This is the round housing over a wafer-levelling head on a moving carriage. Heights count from the carriage's table. The head's base is a disc 291.9 mm across and 12 mm high, with four radial M4 threads at 45°, 135°, 225° and 315°, 6 mm up. Inside, parts reach 138 mm from the axis up to 97 mm high. At the top a 258 mm turning plate moves up and down through the housing's mouth and tips slightly. The blade that brings the wafer passes 116 mm up, so stay below that. A cover with a 307.2 mm hole surrounds the housing about 50 mm up. Four leads enter round 80°, within 14 mm each side and up to 34 mm high, and stay plugged in when the housing is lifted off. It accelerates at 13 m/s²; 40 are made a year.

A round, close-fitting shell at 40 a year doesn't pay for a forming tool, so it is turned from thick 6061 tube and painted. The outside is 306 mm, which leaves 0.6 mm to the cover all round. A 7 mm wall gives a 292 mm bore, a slip fit over the base disc, with a 1 mm chamfer to start it. Mask the lowest 12 mm of the bore before painting: a coat there would fill the 0.05 mm gap to the disc.

It is 108 mm high and turns inward to a mouth of 262 mm, 2 mm clear of the moving plate all round. The shoulder is rounded 21 mm outside and 14 mm inside, so the wall stays even. At 97 mm up the inside still measures about 142 mm from the axis, enough for the parts beneath.

The wall is thick enough to sink the heads of four countersunk M4 screws, so the outside stays smooth. For the leads there is a notch 36 mm wide and 36 mm high, open at the bottom, so the housing lifts straight off over them.

CAD program (FreeCAD, mm):

```python
"""Drum. The carriage's table, from which the brief counts heights, is at z = 124."""

import math

import FreeCAD as App
import Part
from FreeCAD import Vector

CLEARANCE = {2.5: 2.9, 3: 3.4, 4: 4.5, 5: 5.5, 6: 6.6, 8: 9}  # ISO 273 medium
EDGE = 1
COUNTERSINK = 9.4  # ISO 10642 M4
TABLE_Z = 106
TABLE_T = 18
TABLE_TOP = TABLE_Z + TABLE_T
DRUM_R, DRUM_TOP, DRUM_WALL, SHOULDER_R, DRUM_MOUTH = 153, 232, 7, 21, 131
DRUM_SCREW_ANGLES = (45, 135, 225, 315)
DRUM_NOTCH, DRUM_NOTCH_W, DRUM_NOTCH_TOP = 80, 36, 160  # angle, width, top; open below, so that the drum lifts off over the leads
BASE_T = 12


def block(x0, x1, y0, y1, z0, z1):
    return Part.makeBox(x1 - x0, y1 - y0, z1 - z0, Vector(x0, y0, z0))


def line(*points):
    """The edges through (radius, z) points."""
    return Part.makePolygon([Vector(r, 0, z) for r, z in points]).Edges


def shoulder(radius):
    """A quarter arc about the shoulder's centre, from the wall to the top."""
    centre = Vector(DRUM_R - SHOULDER_R, 0, DRUM_TOP - SHOULDER_R)
    middle = radius * math.sqrt(0.5)
    return Part.Arc(centre + Vector(radius, 0, 0), centre + Vector(middle, 0, middle), centre + Vector(0, 0, radius)).toShape()


def turned(edges):
    """A solid of revolution about z from the edges of its closed outline."""
    return Part.Face(Part.Wire(edges)).revolve(Vector(0, 0, 0), Vector(0, 0, 1), 360)


def countersunk(depth):
    """For an M4 countersunk screw."""
    # the cone runs on 1 mm above the surface
    return turned(line((0, 1), (COUNTERSINK / 2 + 1, 1), (CLEARANCE[4] / 2, (CLEARANCE[4] - COUNTERSINK) / 2),
                       (CLEARANCE[4] / 2, -depth), (0, -depth), (0, 1)))


RADIAL = [App.Placement(Vector(0, 0, 0), App.Rotation(Vector(0, 0, 1), angle))
          * App.Placement(Vector(DRUM_R, 0, TABLE_TOP + BASE_T / 2), App.Rotation(Vector(0, 1, 0), 90))
          for angle in DRUM_SCREW_ANGLES]

bore = DRUM_R - DRUM_WALL
shoulder_x, shoulder_z = DRUM_R - SHOULDER_R, DRUM_TOP - SHOULDER_R
section = (
    line((bore + EDGE, TABLE_TOP), (DRUM_R, TABLE_TOP), (DRUM_R, shoulder_z))
    + [shoulder(SHOULDER_R)]
    + line((shoulder_x, DRUM_TOP), (DRUM_MOUTH, DRUM_TOP), (DRUM_MOUTH, DRUM_TOP - DRUM_WALL), (shoulder_x, DRUM_TOP - DRUM_WALL))
    + [shoulder(SHOULDER_R - DRUM_WALL)]
    + line((bore, shoulder_z), (bore, TABLE_TOP + EDGE), (bore + EDGE, TABLE_TOP))
)
drum = turned(section)

screw = countersunk(DRUM_WALL + 1)
for place in RADIAL:
    drum = drum.cut(screw.transformed(place.toMatrix()))

notch = block(DRUM_MOUTH, DRUM_R + 1, -DRUM_NOTCH_W / 2, DRUM_NOTCH_W / 2, TABLE_TOP, DRUM_NOTCH_TOP)
drum = drum.cut(notch.rotated(Vector(0, 0, 0), Vector(0, 0, 1), DRUM_NOTCH))

result = drum
Part.show(result)
```
